Design the 40 L spray tank of a drone. It drops into the frame from above and lifts straight out for rinsing.

Zero is the frame's centre, at the height where the tank stands. It rests on four feet with 28 mm flanges at x ±145, y −108 and 150 mm (y rearward). Below, the frame's opening is 260 mm wide and 362 mm long. A pump plate hangs 180 mm behind centre, and the ground is 684 mm down.

Above, the nose hood ends 175 mm ahead of centre. Battery packs stand outside x ±192 for y up to ±133. Their plug hoods come in to x ±125 for y up to ±66 and are 42 mm high. The packs lift straight up past the tank.

Add an 18 mm outlet hole at (0, −10) underneath, with 42 mm of fittings below it, and two 112 mm filling holes for necks 136 mm across.

Contents weigh 392 N and slosh. Farm chemicals, sun. 100 a year.

The contents should hang low, so a deep body passes through the frame and a wider head stands on the feet. HDPE resists the chemicals and can be welded to its fittings. It must be a UV-stabilised grade, as plain HDPE turns brittle in the sun. Rotational moulding makes the hollow in one piece, with a mould cheap enough for 100 a year.

The body is 246 x 326 mm outside. With a 4 mm wall it holds about 0.072 m² of liquid, so 40 L stand some 570 mm deep and end just under the head. At that depth the pressure is only about 6 kPa, but it would bulge flat flanks. A flute 24 mm deep stiffens each one.

The floor falls from both ends to a sump 596 mm down, so little liquid is left behind.

The head is 550 mm wide and 456 mm long. It narrows to 190 mm between the plug hoods and spreads behind the packs, where the two filling holes sit within reach. Its roof slopes outward and rearward. Outward edges are rounded to 7 mm so the melt covers them. The inward edge under the head, from which the full body hangs, is rounded to 5 mm on the outside, in short flats: on a sharp edge the melt would run thin, and HDPE can crack from such a notch. The last flat meets the head's underside at a blunt 150°, as the head stands out only 8 mm at the front and its own rounding takes 7 of them. At its four ends, where the head narrows past the flanks, the rounding stops in a step 7 mm high. The upright inward corner of each step is still sharp, and must be rounded too before the mould is made. Holes are cut after moulding.

The model, in build123d:

```python
"""Tank. Here z counts from the ground, 684 mm below the brief's zero."""

import functools
import math
from collections import namedtuple
from build123d import *

Drilling = namedtuple("Drilling", "at along d depth kind blind", defaults=("drill", False))
UP = (0, 0, 1)
BOTH = (1, -1)
PITCH = {3: 0.5, 4: 0.7, 5: 0.8, 6: 1, 8: 1.25}  # ISO 261 coarse
LEAD_IN = 0.5


def mirrored(half):
    """An outline from its half on the +u side."""
    return half + [(-p[0], *p[1:]) for p in half[::-1]]


def tan(angle):
    return math.tan(math.radians(angle))


ARM_Z = 630
TANK_WALL, TANK_ROUND, TANK_FLOOR, TANK_SEAT, TANK_SHOULDER, TANK_TOP, TANK_BACK = 4, 7, 88, 684, 740, 853, 163
TANK_FLUTE = [(123, 44), (99, 54, 8), (99, 76, 8), (123, 86)]  # stiffens each flank
TANK_BODY = [(30, -151), (43, -163), (106, -163), (119, -150), (123, -72), *TANK_FLUTE, (119, 150), (106, TANK_BACK)]  # straight up to the frame
TANK_HEAD = [(118, -171), (182, -126), (182, -90), (126, -70), (95, -36), (95, 82), (121, 109), (188, 136), (262, 136), (275, 149), (275, 200), (205, 285)]
ROOF_X, ROOF_Y, ROOF_FALL = 48, 85, (tan(8), tan(7))  # from the ridge, outward and rearward
NECK_WAY = Vector(*ROOF_FALL, 1).normalized()


def on_roof(x, y):
    return x, y, TANK_TOP - (x - ROOF_X) * ROOF_FALL[0] - (y - ROOF_Y) * ROOF_FALL[1]


TANK_FACETS = [((0, -171, 770), (100, -171, 770), (0, -156, 814)),
               ((0, -156, 814), (100, -156, 814), (0, ROOF_Y, TANK_TOP)),
               ((70, -156, 814), (182, -126, 802), (ROOF_X, ROOF_Y, TANK_TOP)),
               (on_roof(100, 100), on_roof(200, 100), on_roof(100, 200)),
               ((0, -163, 126), (100, -163, 126), (0, -120, TANK_FLOOR)),
               ((0, TANK_BACK, 138), (100, TANK_BACK, 138), (0, 20, TANK_FLOOR))]  # the floor falls to a sump
TANK_EDGE = [(4.2, -2.5), (3.6, 1.4), (2.6, 2.9), (0.6, 4.1), (0.6, 8)]  # wall, and height over the seat
TANK_FILLET = [(1, -6.2), (-0.6, -1.8), (-1.7, -0.5), (-4, 0.8), (-4, 8)]  # the same edge outside, in flats round a radius of 5; minus lies out from the body
SHOULDER_FACET = ((119, 0, 700), (119, 100, 700), (95, 0, TANK_SHOULDER))
ROOF_GROOVE = [(18, 837), (44, 858)]
NECK_X = 145
NECK_Y = 198
FILL_D = 112
NECK_Z = on_roof(NECK_X, NECK_Y)[2]
OUTLET_Y = -10
OUTLET_D = 18
ADD, CUT, KEEP = Mode.ADD, Mode.SUBTRACT, Mode.INTERSECT
PLAN = Plane.XY
SIDE = Plane.XZ


def outline(points):
    """A closed sketch through (u, v) corners; a third number rounds that corner."""
    with BuildSketch() as sketch:
        Polygon(*[p[:2] for p in points], align=None)
        for u, v, radius in (p for p in points if len(p) == 3):
            fillet(sketch.vertices().sort_by_distance((u, v, 0))[0], radius)
    return sketch.sketch


def inset(points, by):
    """The corners of an anticlockwise outline, moved inward."""
    moved = []
    for before, here, after in zip(points[-1:] + points, points, points[1:] + points[:1]):
        a, b = (Vector(*here[:2]) - Vector(*before[:2])).normalized(), (Vector(*after[:2]) - Vector(*here[:2])).normalized()
        shift = Vector(-a.Y - b.Y, a.X + b.X) * (by / (1 + a.dot(b)))
        moved.append((here[0] + shift.X, here[1] + shift.Y, *[r - math.copysign(1, a.cross(b).Z) * by for r in here[2:]]))
    return moved


def prism(sketch, plane, low, high, mode=ADD):
    """Extrudes a sketch between two coordinates of the axis that is square to its plane."""
    axis = Vector(*map(abs, plane.z_dir))
    extrude(Pos(axis * low) * (plane * sketch), amount=high - low, dir=axis, mode=mode)


def aim(point, way):
    """A place with its z along a direction."""
    return Plane(origin=point, z_dir=way).location


def turned(profile, at=Location(), mode=ADD):
    """Revolves (radius, z) corners about the z of a place."""
    revolve(at * (SIDE * outline(profile)), Axis(at), mode=mode)


def tap_drill(d):
    return round(d - PITCH[d] + 0.01, 1)


def drill(holes):
    """Cuts a table of holes. Bores have a lead-in, blind threads the deeper hole of their tap drill."""
    for hole in holes:
        r = hole.d / 2
        profile = [(r + LEAD_IN, 0), (r, LEAD_IN)] if hole.kind == "bore" or hole.kind == "ream" and hole.d > 8 else [(r, 0)]
        profile += [(r, hole.depth)]
        if hole.kind == "tap" and hole.blind:
            core, floor = tap_drill(hole.d) / 2, hole.depth + 2 * PITCH[hole.d]
            profile += [(core, hole.depth), (core, floor), (0, floor + core * tan(20))]
        else:
            profile += [(0, hole.depth)]
        turned([(0, 0), *profile], aim(hole.at, hole.along), CUT)


def facet(facets, inside, wall=0):
    """Cuts the part back to planes through three points, and to their mirror images, less a wall."""
    for points in facets:
        for side in BOTH:
            a, b, c = (Vector(side * x, y, z) for x, y, z in points)
            normal = (b - a).cross(c - a).normalized()
            normal *= math.copysign(1, normal.dot(Vector(inside) - a))
            if side > 0 or abs(normal.X) > 1e-6:
                split(bisect_by=Plane(origin=a + normal * wall, z_dir=normal))


@functools.cache
def tank_core():
    """The tank less its edge radius: both faces of the wall are grown from it."""
    with BuildPart() as core:
        prism(outline(inset(mirrored(TANK_BODY), TANK_ROUND)), PLAN, TANK_FLOOR + TANK_ROUND, TANK_SHOULDER + 2 * TANK_ROUND)
        facet([SHOULDER_FACET], (0, 0, ARM_Z), TANK_ROUND)
        prism(outline(inset(mirrored(TANK_HEAD), TANK_ROUND)), PLAN, TANK_SEAT + TANK_ROUND, TANK_TOP - TANK_ROUND)
        facet(TANK_FACETS, (0, 0, ARM_Z), TANK_ROUND)
        prism(outline(inset(mirrored(ROOF_GROOVE), -TANK_ROUND)), SIDE, -300, 300, CUT)
    return core.part


def tank_skin(wall=0):
    core = tank_core()
    with BuildPart() as skin:
        add(core)
        offset(amount=TANK_ROUND - wall, kind=Kind.ARC)
    return skin.part


def tank_holes():
    return [*[Drilling((side * NECK_X, NECK_Y, NECK_Z), (-side * NECK_WAY.X, -NECK_WAY.Y, -NECK_WAY.Z), FILL_D, TANK_WALL + 1) for side in BOTH],
            Drilling((0, OUTLET_Y, TANK_FLOOR), UP, OUTLET_D, TANK_WALL + 1)]


def tank_room():
    """The inside; the melt rounds the edges where body and head meet."""
    inside = tank_skin(TANK_WALL)
    with BuildPart() as room:
        add(inside)
        with BuildPart():
            loft([Pos(0, 0, TANK_SEAT + z) * outline(inset(mirrored(TANK_BODY), wall)) for wall, z in TANK_EDGE], ruled=True)
            prism(outline(inset(mirrored(TANK_HEAD), TANK_WALL + 1)), PLAN, TANK_FLOOR, TANK_SHOULDER, KEEP)
    return room.part


outside, room = tank_skin(), tank_room()
with BuildPart() as tank:
    add(outside)
    with BuildPart():  # rounds the edge from which the body hangs, within the head's outline
        loft([Pos(0, 0, TANK_SEAT + z) * outline(inset(mirrored(TANK_BODY), wall)) for wall, z in TANK_FILLET], ruled=True)
        prism(outline(inset(mirrored(TANK_HEAD), 1)), PLAN, TANK_FLOOR, TANK_SHOULDER, KEEP)
    drill(tank_holes())
    add(room, mode=CUT)

result = tank.part
```
